- Closes one side of a pull-out spill tray and hangs the tray on its ball slide.
- Datum: the tray's front lower corner, outside.
- Tray body: 2 mm stainless 316, 530 mm long, with rims 15 mm high in front and behind; its lower bends have 4 mm outer radius. The joint must hold solvent.
- Slide: 27 mm high, outside the tray, from 75 mm back. Its runner lies against the tray and reaches 24.5 mm up. It takes M4 screws 230 and 510 mm back, both 15 mm up.
- Shut, the front 157 mm of the tray is in view, ahead of a splash wall. Pulled out, all of it gets wiped by hand.
- Load: tray and liquid weigh 10 kg, so 50 N a side, also with the tray fully out.
- Acetonitrile, tetrahydrofuran, acids.
- 200 a year.

The slide's screws sit 15 mm up, exactly at rim height, so a plain 15 mm side would have no metal above them. The plate is therefore 27 mm high at the back and drops to 15 mm for the front 205 mm, where it meets the front rim and leaves a low edge. Only the first 75 mm of that edge is free to wipe over: behind it the slide's runner stands 9.5 mm higher, so wipe inward there and keep solvent off the balls. The step comes 25 mm ahead of the first screw.

Two lower corners of 4 mm radius follow the tray's bends and give the seam an even gap. The plate is 2 mm stainless 316 like the tray, so both melt alike under the TIG torch and resist the same liquids.

It is laser-cut flat, with two 4.5 mm holes and no bend, and one shape serves left and right. Hands wipe along its upper edge, where a raw laser cut and a square front corner would be sharp. So the plate is deburred, its outline is broken by 0.3 mm on both faces, and its front corner has a 1 mm radius. Along the seam the weld fills the break. The front rim's square end would stand 0.4 mm out of that corner: after welding, dress it and the weld to the same radius. The front screw carries 44 of the 50 N, which is trifling. The holes do limit the filling: their lower edges lie 10.75 mm above the tray's inner floor.

CAD program (CadQuery, mm):

```python
"""Tray side. The brief's datum lies at y = 10, z = 60; y runs back, z up, and x = 0 is the middle of the sheet."""

import cadquery as cq

HEAVY = 2
SLIDE_H = 27
SLIDE_Z = 75
TRAY_MOVING_HOLES = (155, 435)
TRAY_Z = 60
TRAY_Y = (10, 540)
TRAY_RIM = 15
TRAY_SLIDE_Y = 85
TRAY_STEP_Y = 215  # the side is 15 high ahead of this and 27 behind it
CLEARANCE = {3: 3.4, 4: 4.5}


def prism(outline, amount):
    """An extruded outline, centred on x = 0; the third number rounds that corner."""
    body = cq.Workplane("YZ").polyline([(y, z) for y, z, _ in outline]).close().extrude(amount / 2, both=True)
    for y, z, r in outline:
        body = body.edges(cq.selectors.NearestToPointSelector((0, y, z))).fillet(r)
    return body


(near, far), rim, top = TRAY_Y, TRAY_Z + TRAY_RIM, TRAY_Z + SLIDE_H
part = prism([(near, TRAY_Z, 2 * HEAVY), (far, TRAY_Z, 2 * HEAVY), (far, top, 2), (TRAY_STEP_Y, top, 2), (TRAY_STEP_Y, rim, 2), (near, rim, 1)], HEAVY)
part = part.faces("|X").edges().chamfer(0.3)  # hands wipe here: the outline is broken on both faces

holes = (
    cq.Workplane("YZ")
    .pushPoints([(TRAY_SLIDE_Y + y, SLIDE_Z) for y in TRAY_MOVING_HOLES])
    .circle(CLEARANCE[4] / 2)
    .extrude(HEAVY, both=True)
)

result = part.cut(holes)
```
